- A robot's head turns on a spur wheel of 36 teeth, module 1.5, 20° pressure angle. This part drives that wheel from a servo.
- Datum: the servo's axis, at the top face of its horn.
- Wheel: its axis is parallel, 46.5 mm away. Its teeth run from 0.9 mm below the datum to 8.6 mm above it. On the pitch circle they are 0.15 mm thinner than half the pitch.
- Horn: 20 mm across, 2.5 mm thick, with four M3 threads on a 14 mm circle.
- Room: the neck's housing has a ceiling 9.6 mm above the datum.
- Motion: the head turns 70° each way; the servo covers 270° in all.
- Load: 3.2 N m when the servo stalls, about a third of that in steady work.
- Dry, indoors, not greased.
- 10 a year.

The centre distance settles the teeth: 2 × 46.5 / 1.5 − 36 = 26. The head's 70° each way then asks 97° each way of the servo, inside its range.

At stall a tooth carries 3.2 / 0.0195 = 164 N. With an 8 mm face that is about 40 MPa at the root, and about 13 MPa in steady work. This is close to what nylon bears, so the gear is powder-printed in PA12, whose teeth have no weak layer lines. PA12 also runs dry. A flank clearance of 0.3 mm in all allows for printing errors.

The 8 mm face lies wholly within the wheel's teeth and stays 1.6 mm below the ceiling. Two M3 x 8 screws hold it to opposite threads of the horn. Their heads sink 3 mm into the gear, so nothing stands above its face, and 5 mm of nylon is left under them.

The part in CadQuery (millimetres):

```python
"""Pan pinion. In the servo's frame: its axis is z, and z = 0 is the underside of its mounting ears. The horn's top face, the brief's datum, is z = 17.9."""

import math
import cadquery as cq

SERVO = dict(top=15.4)
HORN_T = 2.5
HORN_CIRCLE = 14
HORN_TOP = SERVO["top"] + HORN_T
PAN_MODULE = 1.5
PAN_PINION = 26
SCREW_SIZES = {"M3": (3.4, 5.6)}  # clearance hole, head


def polar(r, angle):
    return r * math.cos(math.radians(angle)), r * math.sin(math.radians(angle))


def involute_teeth(plane, module, teeth, backlash):
    """A closed outline with a tooth on +y."""
    r = module * teeth / 2
    base = r * math.cos(math.radians(20))

    def rise(a):
        return math.tan(a) - a

    def half(at):
        return math.degrees((math.pi * module - backlash) / 4 / r + rise(math.radians(20)) - rise(math.acos(min(base / at, 1))))

    root, mid, tip = ((at, half(at)) for at in (r - 1.25 * module, r, r + module))
    path = plane.moveTo(*polar(root[0], 90 - root[1]))
    for k in range(teeth):
        a = 90 + 360 * k / teeth
        path = (
            path.threePointArc(polar(mid[0], a - mid[1]), polar(tip[0], a - tip[1]))
            .lineTo(*polar(tip[0], a + tip[1]))
            .threePointArc(polar(mid[0], a + mid[1]), polar(root[0], a + root[1]))
        )
        if k < teeth - 1:
            path = path.lineTo(*polar(root[0], a + 360 / teeth - root[1]))
    return path.close()


clearance, head_d = SCREW_SIZES["M3"]

pinion = involute_teeth(cq.Workplane("XY", origin=(0, 0, HORN_TOP)), PAN_MODULE, PAN_PINION, 0.3).extrude(8)

# Two screws through the pinion into the servo's horn
pinion = (
    pinion.faces(">Z")
    .workplane(origin=(0, 0, 0))
    .pushPoints([(0, HORN_CIRCLE / 2), (0, -HORN_CIRCLE / 2)])
    .cboreHole(clearance, head_d + 0.8, 3)
)

result = pinion
```
